We need a cross member for the roof of a field robot, 60 a year. It fits between two side rails whose inner faces are 2,120 mm apart. At each end one M8 screw comes through the side rail on the member's axis and reaches 19 mm into it.

Solar panels lie on top and equipment hangs below, with 40 mm of height between them. Both are held by M8 slot nuts for an 8 mm slot: neck 7.8 wide, shoulders 13.5 wide, 6.4 deep under the lip. Wheel brackets slide along the underside when the track is changed, so a nut must hold anywhere up to 1,045 mm from the middle. In the worst case one bracket puts 310 N·m of bending into the member. It lives outdoors, in rain and spray.

Fixings that move along the whole length call for a continuous groove above and below, so I use a slotted 40 × 40 aluminium section, sawn to 2,120 mm and anodised against the weather. Drilled holes would fix the wheel track.

The groove's mouth is 8.2 mm wide and its inside 14.4, which takes the nut's 13.5 mm shoulders under a 4.5 mm lip. It is 12.2 mm deep, and the nut ends 10.9 mm down.

The section is hollow, with 1.8 mm outer walls. Its section modulus is about 4,000 mm³, so 310 N·m gives 77 MPa, which 6063-T6 carries with room to spare.

A 6.8 mm core hole runs through the middle. That is the tapping size for M8, so the ends only need a tap, 24 mm deep for the screw's 19. The piece has no other machining and fits either way round.

The part in FreeCAD (millimetres):

```python
"""Plain rail."""

import FreeCAD as App
import Part
from FreeCAD import Vector

ROOF_W = 2200
RAIL, RAIL_R, RAIL_WALL, RAIL_CORE = 40, 3, 1.8, 6.8
GROOVE_MOUTH, GROOVE_W, GROOVE_LIP, GROOVE_SIDE, GROOVE_FLOOR, GROOVE_DEEP = 8.2, 14.4, 4.5, 9, 9, 12.2
RAIL_WEB = 6  # half width of the core between the two chambers
RAIL_TAP, RAIL_ACCESS = 24, 14
CROSS_L = ROOF_W - 2 * RAIL


def rail_groove():
    """The upper groove as (y, z) corners."""
    top = RAIL / 2
    side = [(GROOVE_MOUTH / 2, top), (GROOVE_MOUTH / 2, top - GROOVE_LIP), (GROOVE_W / 2, top - GROOVE_LIP), (GROOVE_W / 2, top - GROOVE_SIDE), (GROOVE_FLOOR / 2, top - GROOVE_DEEP)]
    return side + [(-y, z) for y, z in reversed(side)]


def rail_chambers(wall):
    far, near = RAIL / 2 - wall, GROOVE_W / 2 + wall
    upper = [(RAIL_WEB, RAIL_ACCESS / 2), (near, RAIL / 2 - GROOVE_SIDE - 0.6), (near, far), (far - 1, far), (far, far - 1)]
    chamber = upper + [(y, -z) for y, z in reversed(upper)]
    return [chamber, [(-y, z) for y, z in chamber]]


length = CROSS_L
tapped = True
wall = RAIL_WALL

rail = Part.makeBox(length, RAIL, RAIL, Vector(-length / 2, -RAIL / 2, -RAIL / 2))
rail = rail.makeFillet(RAIL_R, [e for e in rail.Edges if abs(e.CenterOfMass.x) < 0.001])

rooms = []
lower_groove = [(-y, -z) for y, z in rail_groove()]
for room in (rail_groove(), lower_groove, *rail_chambers(wall)):
    points = [Vector(-length / 2, y, z) for y, z in room]
    profile = Part.Face(Part.makePolygon(points + points[:1]))
    rooms.append(profile.extrude(Vector(length, 0, 0)))
rooms.append(Part.makeCylinder(RAIL_CORE / 2, length, Vector(-length / 2, 0, 0), Vector(1, 0, 0)))
for room in rooms:
    rail = rail.cut(room)

if tapped:
    for s in (-1, 1):
        rail = rail.cut(Part.makeCylinder(4, RAIL_TAP, Vector(s * length / 2, 0, 0), Vector(-s, 0, 0)))

result = rail
Part.show(result)
```
